- Outer skin round a delivery robot's rear left corner, over part of the wheel. 50 a year; sun, rain and knocks.
- Datum: x forward from the robot's middle, y left, z above ground, mm.
- Skin line: x -510, y 335; the neighbours have a 12 bevel along the top.
- It hangs under a plate at z 468 with M4 threads at y 314, x -300 and -410, with 11 mm washers.
- The side cover ends along (x, z) (-268, 468), (-268, 450), (-242, 431), (-258, 405). The tail cover ends at y 235.
- A tyre, 340 x 90 with 22 shoulders, turns right round an upright axis at x -218, y 250, its middle 30 off that axis and 170 high. It tilts ±8° about x 42, z 376.
- A dark fairing is bonded behind the lower edge.

The piece curves round a corner, carries a flange and has a wheel cut-out. At 50 a year that is work for a printer. ASA stands sunlight and takes paint. It is printed standing on its flange.

The wall is 4 mm, with a corner radius of 65 and the 12 bevel carried through. A 1 mm seam keeps it off both neighbours. At the side cover that is measured along x; square to the two slanting parts of that edge the gap is 0.6 and 0.85 mm.

Over the wheel the skin is cut up to z 405. Behind that a short leg comes down to z 309. With the wheel fully raised and steered, the tyre passes the leg by about 5 mm.

The flange is 32 wide and has two 6 mm holes. With M4 screws they leave 1 mm each way, so the plastic can grow and shrink under its washers.

The edges along arch and leg are bevelled by 2.5. A channel 1.6 deep runs round the corner, and the flange has a scallop of 44 radius.

The part in CadQuery (millimetres):

```python
"""Rear left corner cover."""

import math
import cadquery as cq

HALF_L, HALF_W, CORNER_R, SKIN_T, BEVEL, FLANGE_W = 510, 335, 65, 4, 12, 32
BAND_TOP, BAND_Z, ARCH_Z, SEAM, END_W = 468, 380, 405, 1, 235
REAR_SEAM = [(-258, ARCH_Z), (-242, 431), (-268, 450), (-268, BAND_TOP + 1)]
REAR_LEG = [(-366, ARCH_Z), (-392, 376), (-357, 329), (-381, 309), (-446, BAND_Z)]
LEG_BEVEL = 2.5  # the bevel along arch and leg is as wide as the wall allows
CHANNEL_Z, CHANNEL_DEEP, CHANNEL_FLANK, CHANNEL_X, CHANNEL_Y = (404, 432), 1.6, 4, 400, 246  # a shallow channel runs round each corner
NOSE_Z = 245
SKIN_SCREW_IN = 21
CORNER_SCREWS = (-300, -410)
SKIN_HOLE = 6
SCANNER_AT = (445, 268)  # no scanner stands in this corner; the scallop serves the mirrored cover on the right, which goes round one
SCANNER_D = 84

SKIN_Y = HALF_W - SKIN_SCREW_IN


def plan(inset, z=0):
    """The chassis seen from above, drawn in by inset."""
    flat = cq.Sketch().rect(2 * (HALF_L - inset), 2 * (HALF_W - inset)).vertices().fillet(CORNER_R - inset).reset()
    return flat.moved(cq.Location(cq.Vector(0, 0, z)))


def surround():
    """The pale skin as a whole, with its bevel and top flange."""
    outer, inner = (
        cq.Workplane("XY")
        .placeSketch(plan(inset, NOSE_Z))
        .extrude(BAND_TOP - inset - NOSE_Z)
        .faces(">Z")
        .edges()
        .chamfer(BEVEL - inset * (2 - math.sqrt(2)))
        for inset in (0, SKIN_T)
    )
    opening = cq.Workplane("XY").placeSketch(plan(FLANGE_W, BAND_Z)).extrude(BAND_TOP)
    return outer.cut(inner).cut(opening)


def corner_channel():
    low, high = CHANNEL_Z
    core = (
        cq.Workplane("XY")
        .placeSketch(
            plan(-CHANNEL_DEEP, low - CHANNEL_FLANK + 1),
            plan(CHANNEL_DEEP, low + CHANNEL_FLANK + 1),
            plan(CHANNEL_DEEP, high - CHANNEL_FLANK - 1),
            plan(-CHANNEL_DEEP, high + CHANNEL_FLANK - 1),
        )
        .loft(ruled=True)
    )
    return (
        cq.Workplane("XZ", origin=(0, CHANNEL_Y, 0))
        .polyline([(-CHANNEL_X - 20, low), (-HALF_L - 1, low), (-HALF_L - 1, high), (-CHANNEL_X, high)])
        .close()
        .extrude(-HALF_W)
        .cut(core)
    )


profile = [
    *[(x - SEAM, z) for x, z in REAR_SEAM[::-1]],
    *REAR_LEG,
    (-HALF_L - 1, BAND_Z),
    (-HALF_L - 1, BAND_TOP + 1),
]
corner = cq.Workplane("XZ", origin=(0, END_W + SEAM, 0)).polyline(profile).close().extrude(-HALF_W)

result = (
    surround()
    .intersect(corner)
    .cut(corner_channel())
    # the outer edges of the arch and of the leg's front and foot
    .edges(cq.selectors.BoxSelector((-390, HALF_W - 0.1, 310), (-300, HALF_W + 0.1, ARCH_Z + 1)))
    .chamfer(LEG_BEVEL)
)
result = (
    result.copyWorkplane(cq.Workplane("XY", origin=(0, 0, BAND_TOP)))
    .pushPoints([(-SCANNER_AT[0], SCANNER_AT[1])])
    .circle(SCANNER_D / 2 + 2)
    .cutBlind(-SKIN_T)
    .copyWorkplane(cq.Workplane("XY", origin=(0, 0, BAND_TOP)))
    .pushPoints([(x, SKIN_Y) for x in CORNER_SCREWS])
    .circle(SKIN_HOLE / 2)
    .cutBlind(-SKIN_T)
)
```
